This is the lower half of a palm-sized folding quadcopter's body, 200,000 a year, used indoors; positions are in mm from the body's middle on the seam, nose toward -y. It carries four arms, 6.8 wide and high with 3.26 bores and sprung detent ridges beneath, at x ±25.1, y ±23.7, opening 35° off the cross axis and folding 130.5° (front) or 128.5° (rear); a sliding battery 24 x 48 x 11, front at y -12.5, underside at z -11.6, latch barbs at x ±16.2, y 30.65; its header's 7.4 wide neck at y -13; a camera tilting in 4 mm O-rings at x ±6.25, y -31.2, z -6; 3 mm lights at x ±11.3, y -33.2, z 0; and a radio board at z -9 with holes at x ±13.2, y -16. An upper frame and canopy close it: two 1.4 mm screws go up through it into the canopy at x ±16, y -29.6, and a third, seated in the frame, is driven through its belly at x 0, y 21, with the battery out. It takes 20 N from the battery, 10 N on the camera, and 10 N upward or 5 N sideways at a motor 18.1 from its pivot.

So many neighbours in one piece call for injection moulding, and ABS takes thread-forming screws in thin walls. The skin is 0.9 mm, and everything inside opens toward the seam, so one core forms it.

Each arm gets a 3.06 mm post with 0.6° of draft, leaving 0.1 mm round it in the bore. The post rises to z 3.9, above the arm, so that the upper frame's lug can be screwed down on the post without pinching the arm. Round its foot runs a raised track with a 45° ramp at either end, for a detent. A 1.4 mm wall stops the open arm. Its outer edge sees 5 x 18.1 / 3.1 = 29 N, so it is a weak spot to test.

The battery's 20 N goes into an end wall stiffened by two returns along the pack. The header's neck drops into a slot in that wall. Ribs carry the lower halves of the O-ring seats, and slots in the belly let out heat under the radio board and battery.

The part in CadQuery (millimetres):

```python
"""Lower shell."""

import math
import cadquery as cq

WALL = 0.9
DRAFT = 1.5
RIB, RIB_DRAFT = 1.1, 0.6
PEG = 1.5
PILOT = 1.1
SCREW_CLEAR = 1.6
HEAD_ROOM = 3.1
BOSS = 3.2
LEAD_IN = 0.3
NOSE_PLAN = [(7.5, -38.8, 10, 29), (15.2, -37.2, 3.5, 24), (19.2, -32, 3.5, 13), (19.4, -25, 40, 3), (18.5, -6.6, 1.2, 3), (17.3, -4.6, 1.2, 8)]
BODY_PLAN = NOSE_PLAN + [(15.5, 4, 1.2, 13), (21.1, 12.6, 1.2, 5), (17.7, 32.2, 3, 7), (12, 34.4, 8, 5), (0, 36.3, 45, 5)]
SHELL_LEAN = 2.5
BELLY = -12.5
BAY_FLOOR = BELLY + WALL
CHIN = ((0, -38.5, -3.9), (0, -0.73, -0.68))  # facets of the lower shell: a point and the outward normal
CHEEK = ((18.8, -31.8, -5.8), (0.48, -0.67, -0.56))
BILGE = ((20.4, 0, -7.3), (0.76, 0, -0.65))
NOSE_SCREW, WELL_FLOOR = (16, -29.6), 1
TAIL_SCREW = (0, 21)
DRIVER_HOLE = 3.2
FIT = 0.1  # gap between mouldings that lie side by side
PIVOT_X, PIVOT_Y = 25.1, 23.7
ARM_ANGLE = 35
FOLD = {-1: 130.5, 1: 128.5}  # the front arms meet the waist, the rear arms the shoulder
LUG_R, LUG_FLARE, LUG_ROOT = 5, (1, 11), 14.5  # flare on the open side and on the stop side
LUG_BOTTOM = -5.3
LUG_FLOOR = -4.2
STOP_WALL, STOP_END = 1.4, 3.1
POST_D = 3.06
POST_TOP = 3.9
THRUST_R = 2.7
RIDGE_H = 0.6
RIDGE_LAND = 0.4
RIDGE_RAMP = 45
RIDGE_PRELOAD = 0.2
TRACK_R = 4.7
ARM_W = 6.8
ARM_H = 3.4
TRACK_TOP = -ARM_H - 0.2
LIGHT_X = 11.3
LIGHT_BACK = -33.2
LED_D = 3
BEZEL_D, BEZEL_FRONT, BEZEL_CUP, BEZEL_DEPTH = 7.2, -39, 5.2, 1.1
CAMERA_Y = -31.2
CAMERA_Z = -6
CHIN_OPENING = [(3, -9), (3.6, -6.6), (5.5, -4.8), (5.5, -2), (4, 0.8), (3, 3.6)]  # right half, from the tilt axis
DIMPLE, DIMPLE_SIZE, DIMPLE_DEPTH = (7.6, -34.8), (1.2, 1.4), 0.3  # the ovals in the chin, either side of the camera
CHIN_BROW = -3.8  # the opening's top in the nose: the level view is free to 25 degrees up
STUB_END = 8.4
STOP_FINGER = 3.2
FINGER_T = 1.4
RING_BORE, RING_CORD, RING_SQUEEZE = 2, 1, 0.2  # O-ring 2 x 1 on each stub pin: bearing and friction
BEARER_X, BEARER_L = 5.7, 6  # the plates that carry the stub pins
PACK_H = 11
PACK_W = 24
PACK_FRONT = -12.5
PACK_PLAY = 0.25
PACK_SPLIT = BAY_FLOOR + PACK_H / 2
LATCH_X = 13.6
LATCH_T = 1.8
CATCH_Y = 31
CATCH_X = LATCH_X + LATCH_T + 0.15
PACK_SOCKET = (10, 6, 3.4)
HEADER_NECK = 7.4
BULKHEAD_TOP, BULKHEAD_WINGS = -3.4, 12  # the bay's end wall, which holds the header, and its returns along the pack
HEADER_BACK = PACK_FRONT - WALL - FIT
WIFI_Z = -9
WIFI_SCREWS, WIFI_REST = [(-13.2, -16), (13.2, -16)], (7, -25.2)
VENTS, VENT_PITCH, VENT_W, VENT_ROWS = 7, 3, 1.4, [(-19.2, 8), (-3, 13), (11.5, 13), (27, 6)]  # middle and length of each row


def tan(angle):
    return math.tan(math.radians(angle))


def polar(radius, angle):
    return radius * math.cos(math.radians(angle)), radius * math.sin(math.radians(angle))


def pair(x, *rest):
    """A place and its mirror image across the body's middle."""
    return [(x, *rest), (-x, *rest)]


def polygon(points, z=0.0):
    return cq.Wire.makePolygon([cq.Vector(x, y, z) for x, y in points], close=True)


def loft(start, end):
    return cq.Workplane(obj=cq.Solid.makeLoft([start, end], True))


def tapered(outlines, depth, taper=-RIB_DRAFT):
    """Each outline drawn out along z with sharp corners; a negative taper widens it."""
    spread = -abs(depth) * tan(taper)
    solids = []
    for wire in outlines.vals():
        end = wire.offset2D(spread, "intersection")[0].translate(cq.Vector(0, 0, depth))
        solids.append(loft(wire, end).val())
    return cq.Workplane(obj=cq.Compound.makeCompound(solids))


def at_four_pivots(shape, front=None):
    """A feature of the rear right fork, mirrored to all four; front: its shape there, if that differs."""
    rear, front = [
        s.rotate((0, 0, 0), (0, 0, 1), ARM_ANGLE).translate((PIVOT_X, PIVOT_Y, 0))
        for s in (shape, shape if front is None else front)
    ]
    return rear.union(front.mirror("XZ")).mirror("YZ", union=True)


def plan(corners, z, inset=0.0, lean=None):
    """The outline at height z: each side stands in by its lean and by inset."""
    right = [cq.Vector(x, y, 0) for x, y, *_ in corners]
    points = [cq.Vector(-right[0].x, right[0].y, 0), *right] + ([cq.Vector(-right[-1].x, right[-1].y, 0)] if right[-1].x else [])
    leans = [c[3] if lean is None else lean for c in (*corners, corners[-1])]
    sides = []
    for a, b, angle in zip(points, points[1:], leans):
        normal = cq.Vector(a.y - b.y, b.x - a.x, 0).normalized()
        sides.append((normal, normal.dot(a) + abs(z) * tan(angle) + inset / math.cos(math.radians(angle))))
    if not right[-1].x:
        sides.append((cq.Vector(1, 0, 0), 0))
    half = []
    for (m, p), (n, q), corner in zip(sides, sides[1:], corners):
        turn = m.x * n.y - m.y * n.x
        half.append(((p * n.y - q * m.y) / turn, (m.x * q - n.x * p) / turn, max(corner[2] - math.copysign(inset, turn if corner[0] else 1), 0.3)))
    whole = half + [(-x, y, r) for x, y, r in half[::-1] if x > 0.01]
    outline = polygon([(x, y) for x, y, _ in whole])
    for x, y, r in whole:
        corner = min(outline.Vertices(), key=lambda v: math.hypot(v.X - x, v.Y - y))
        outline = outline.fillet2D(r, [corner])
    return outline.translate(cq.Vector(0, 0, z))


def hull(corners, start, end, inset=0.0, lean=None):
    return loft(plan(corners, start, inset, lean), plan(corners, end, inset, lean))


def facet(where, inset=0.0, side=1):
    """All that lies outside a facet of the lower shell."""
    (x, y, z), (a, b, c) = where
    plane = cq.Plane(origin=(side * x, y, z), xDir=(-b, side * a, 0), normal=(side * a, b, c))
    return cq.Workplane(plane).workplane(offset=-inset).rect(200, 200).extrude(100)


def lug_plan(radius, z, spread=0):
    """A lug in its arm's frame. The arm folds toward -y; the stop wall is on +y."""
    fold, stop = (angle + spread for angle in LUG_FLARE)
    a, b = polar(radius, -90 + fold), polar(radius, 90 - stop)
    return (
        cq.Workplane(origin=(0, 0, z))
        .moveTo(*a)
        .threePointArc((radius, 0), b)
        .lineTo(-LUG_ROOT, b[1] + (LUG_ROOT + b[0]) * tan(stop))
        .lineTo(-LUG_ROOT, a[1] - (LUG_ROOT + a[0]) * tan(fold))
        .close()
        .val()
    )


def lug(height, bevel, fade=0):
    radius = LUG_R - abs(height) * tan(DRAFT)
    body = loft(lug_plan(LUG_R, 0), lug_plan(radius, height))
    return body.intersect(loft(lug_plan(radius - bevel + abs(height), 0, fade), lug_plan(radius - bevel, height, fade)))


def fork_plan(z):
    """The room between the lugs: open on the folding side, with the stop wall's end against the open arm."""
    fold, stop = LUG_FLARE
    draft = abs(z) * tan(DRAFT)
    inside, flank, edge = LUG_R - STOP_WALL - draft, ARM_W / 2 - draft, LUG_R + 0.05 - draft
    start = math.degrees(math.asin(flank / inside))
    a, b = polar(inside, start), polar(inside, 90 - stop)
    return (
        cq.Workplane(origin=(0, 0, z))
        .moveTo(*a)
        .threePointArc(polar(inside, (start + 90 - stop) / 2), b)
        .lineTo(-LUG_ROOT + draft, b[1] + (LUG_ROOT - draft + b[0]) * tan(stop))
        .lineTo(-LUG_ROOT + draft, -edge - (LUG_ROOT - draft) * tan(fold))
        .lineTo(LUG_R + 1, -edge + (LUG_R + 1) * tan(fold))
        .lineTo(LUG_R + 1, LUG_R)
        .lineTo(STOP_END + draft, LUG_R)
        .lineTo(STOP_END + draft, flank)
        .close()
        .val()
    )


def forks(depth):
    return at_four_pivots(loft(fork_plan(0), fork_plan(depth)))


def pivot_post(fold):
    """Detent track, thrust ring and post of one lower lug"""
    # Each ramp lies along the ridge's flank, and reaches under it by the preload
    foot = RIDGE_LAND / 2 - (RIDGE_PRELOAD - LUG_FLOOR - ARM_H - RIDGE_H) / tan(RIDGE_RAMP)
    ramp = (
        cq.Workplane("YZ", origin=(0, -foot, LUG_FLOOR))
        .polyline([(0, 0), (1, 0), (1, 1), (-1 / tan(RIDGE_RAMP), 1)])
        .close()
        .extrude(LUG_R)
    )
    track = (
        cq.Workplane(origin=(0, 0, LUG_FLOOR))
        .moveTo(0, 0)
        .lineTo(*polar(TRACK_R, -fold - 3))
        .threePointArc(polar(TRACK_R, -fold / 2), polar(TRACK_R, 3))
        .close()
        .extrude(TRACK_TOP - LUG_FLOOR)
        .cut(ramp)
        .cut(ramp.mirror("XZ").rotate((0, 0, 0), (0, 0, 1), -fold))
    )
    thrust_ring = cq.Workplane(origin=(0, 0, LUG_FLOOR)).circle(THRUST_R).extrude(TRACK_TOP - LUG_FLOOR)
    height = POST_TOP - TRACK_TOP
    post = cq.Workplane(obj=cq.Solid.makeCone(POST_D / 2, POST_D / 2 - height * tan(RIB_DRAFT), height, cq.Vector(0, 0, TRACK_TOP)))
    post = post.faces(">Z").edges().chamfer(LEAD_IN / 2)
    pilot = cq.Solid.makeCone(PILOT / 2 - 0.05, PILOT / 2 + 0.01, POST_TOP + 1, cq.Vector(0, 0, -1))
    return track.union(thrust_ring).union(post).cut(cq.Workplane(obj=pilot))


def bezels():
    """The halves of both light bezels below the seam."""
    return (
        cq.Workplane()
        .polyline([(0, BEZEL_FRONT), (BEZEL_D / 2 - 0.3, BEZEL_FRONT), (BEZEL_D / 2 + 0.2, LIGHT_BACK), (0, LIGHT_BACK)])
        .close()
        .revolve(360, (0, 0, 0), (0, 1, 0))
        .faces("<Y")
        .edges()
        .fillet(0.6)
        .cut(cq.Workplane().box(200, 200, 100, centered=(True, True, False)))
        .translate((LIGHT_X, 0, 0))
        .mirror("YZ", union=True)
    )


def light_bores():
    """Cup and bore for both LEDs."""
    bore = LED_D / 2 + 0.05
    return (
        cq.Workplane()
        .polyline([(0, BEZEL_FRONT - 1), (BEZEL_CUP / 2 + 0.2, BEZEL_FRONT - 1), (BEZEL_CUP / 2, BEZEL_FRONT + 0.1), (bore, BEZEL_FRONT + BEZEL_DEPTH),
                   (bore, LIGHT_BACK + RIB + 0.3), (0, LIGHT_BACK + RIB + 0.3)])
        .close()
        .revolve(360, (0, 0, 0), (0, 1, 0))
        .translate((LIGHT_X, 0, 0))
        .mirror("YZ", union=True)
    )


def light_cradles(depth):
    """A rib before and behind each LED's flange, from the seam into a shell"""
    places = pair(LIGHT_X, LIGHT_BACK + 0.6) + pair(LIGHT_X, LIGHT_BACK - 1.6)
    return tapered(cq.Workplane().pushPoints(places).rect(LED_D + 2 * RIB, RIB - 0.1), depth)


def stub_seats():
    """Both seats of the camera's O-rings"""
    return (
        cq.Workplane("YZ", origin=(0, CAMERA_Y, CAMERA_Z))
        .circle(RING_BORE / 2 + RING_CORD - RING_SQUEEZE)
        .extrude(STUB_END + FIT, both=True)
    )


def shell_body(share=0.0):
    """The lower shell's skin as a solid; share 1 gives the room inside its wall."""
    inset = share * WALL
    skin = hull(BODY_PLAN, 0, BELLY + inset, inset, SHELL_LEAN)
    for outside in (facet(CHIN, inset), *[facet(f, inset, side) for f in (CHEEK, BILGE) for side in (1, -1)]):
        skin = skin.cut(outside)
    return skin


def bay_mouth():
    """The tail's opening for the battery pack and its latches"""
    start = CATCH_Y - 1
    pack, latches = [
        tapered(cq.Workplane(origin=(0, start + 5, 0)).rect(2 * half, 10), depth, taper=1)
        for half, depth in ((PACK_W / 2 + PACK_PLAY + 0.2, BAY_FLOOR), (CATCH_X + 0.08, PACK_SPLIT - PACK_PLAY))
    ]
    return pack.union(latches)


def screw_wells():
    """The nose screws go in from below."""
    well = cq.Solid.makeCone(HEAD_ROOM / 2 - BELLY * tan(RIB_DRAFT), HEAD_ROOM / 2, -BELLY, cq.Vector(*NOSE_SCREW, BELLY - WELL_FLOOR))
    return cq.Workplane(obj=well).mirror("YZ", union=True)


def chin_dimples():
    return cq.Workplane().pushPoints(pair(*DIMPLE)).ellipse(*DIMPLE_SIZE).extrude(BELLY).intersect(facet(CHIN, DIMPLE_DEPTH))


def bulkhead():
    """The bay's end wall with its two returns. The battery header slides down into its slot"""
    rail, lean = PACK_W / 2 + PACK_PLAY, (BULKHEAD_TOP - PACK_SPLIT) * tan(RIB_DRAFT)
    outer, inner = rail + RIB - lean, rail + FIT
    front = PACK_FRONT - WALL + lean
    right = [(outer, front), (outer, front + BULKHEAD_WINGS), (inner, front + BULKHEAD_WINGS), (inner, PACK_FRONT - lean)]
    outline = polygon(right + [(-x, y) for x, y in right[::-1]], BULKHEAD_TOP)
    wall = tapered(cq.Workplane(obj=outline), BELLY - BULKHEAD_TOP)
    half, sill = (HEADER_NECK + FIT) / 2, PACK_SPLIT - PACK_SOCKET[2] / 2 - LEAD_IN
    side = [(half, sill), (half + FIT / 2, BULKHEAD_TOP - 0.6), (half + 0.6, BULKHEAD_TOP)]
    slot = (
        cq.Workplane("XZ", origin=(0, HEADER_BACK, 0))
        .polyline(side + [(-x, z) for x, z in side[::-1]])
        .close()
        .extrude(2, both=True)
    )
    return wall.cut(slot)


def camera_opening():
    right = [(x, CAMERA_Y + y) for x, y in CHIN_OPENING]
    outline = polygon(right + [(-x, y) for x, y in right[::-1]], CHIN_BROW)
    outline = outline.fillet2D(1.5, outline.Vertices())
    return tapered(cq.Workplane(obj=outline), BELLY - 1 - CHIN_BROW)


rail = PACK_W / 2 + PACK_PLAY

# wells of the nose screws
wells = cq.Workplane().pushPoints(pair(NOSE_SCREW[0] + 2, NOSE_SCREW[1])).slot2D(4 + HEAD_ROOM + 2 * WALL, HEAD_ROOM + 2 * WALL)
# bearers of the camera
bearers = cq.Workplane(origin=(0, 0, CAMERA_Z)).pushPoints(pair(BEARER_X + RIB / 2, CAMERA_Y - 1)).rect(RIB - 0.1, BEARER_L + 3)
# stops for the downward view
stops = cq.Workplane(origin=(0, 0, CAMERA_Z - FINGER_T / 2)).pushPoints(pair(BEARER_X + 2, CAMERA_Y - STOP_FINGER - 0.5)).rect(3, 3)
# rails of the battery bay
rails = (
    cq.Workplane(origin=(0, 0, BAY_FLOOR + 2.4))
    .pushPoints(pair(rail + WALL / 2, PACK_FRONT - WALL / 2 + 25))
    .rect(WALL, 50)
    .extrude(-3)
)
# catches for the pack's latches
catches = cq.Workplane(origin=(0, 0, -FIT)).pushPoints(pair(CATCH_X + 1.5, CATCH_Y + 1.5)).rect(4, 3)

inside = (
    light_cradles(-10)
    .union(tapered(wells, BELLY))
    .union(tapered(bearers, BELLY - CAMERA_Z))
    .union(tapered(stops, -4))
    .union(bulkhead())
    .union(rails)
    .union(tapered(catches, BELLY))
    .union(cq.Workplane(origin=(0, 0, WIFI_Z)).pushPoints(WIFI_SCREWS).circle(BOSS / 2).extrude(-3))
    .union(cq.Workplane(origin=(0, 0, WIFI_Z)).pushPoints(pair(*WIFI_REST)).circle(PEG / 2).extrude(-3))
    .intersect(shell_body(0.5))
)

shell = (
    shell_body()
    .union(bezels())
    .union(at_four_pivots(lug(LUG_BOTTOM, 0.4)))
    .cut(shell_body(1))
    .cut(forks(LUG_FLOOR))
    .union(inside)
    .union(at_four_pivots(pivot_post(FOLD[1]), pivot_post(FOLD[-1])))
    .cut(light_bores())
    .cut(stub_seats())
    .cut(bay_mouth())
    .cut(camera_opening())
    .cut(screw_wells())
    .cut(chin_dimples())
    .cut(cq.Workplane().pushPoints(pair(*NOSE_SCREW)).circle(SCREW_CLEAR / 2).extrude(-2))
    .cut(cq.Workplane(origin=(0, 0, WIFI_Z)).pushPoints(WIFI_SCREWS).circle(PILOT / 2).extrude(BELLY - WIFI_Z))
)

# vents under the Wi-Fi board and the battery
for y, length in VENT_ROWS:
    shell = shell.cut(cq.Workplane(origin=(0, y, BELLY)).rarray(VENT_PITCH, 1, VENTS, 1).slot2D(length, VENT_W, 90).extrude(WALL))
shell = shell.cut(cq.Workplane(origin=(*TAIL_SCREW, BELLY)).circle(DRIVER_HOLE / 2).extrude(WALL))

result = shell
```
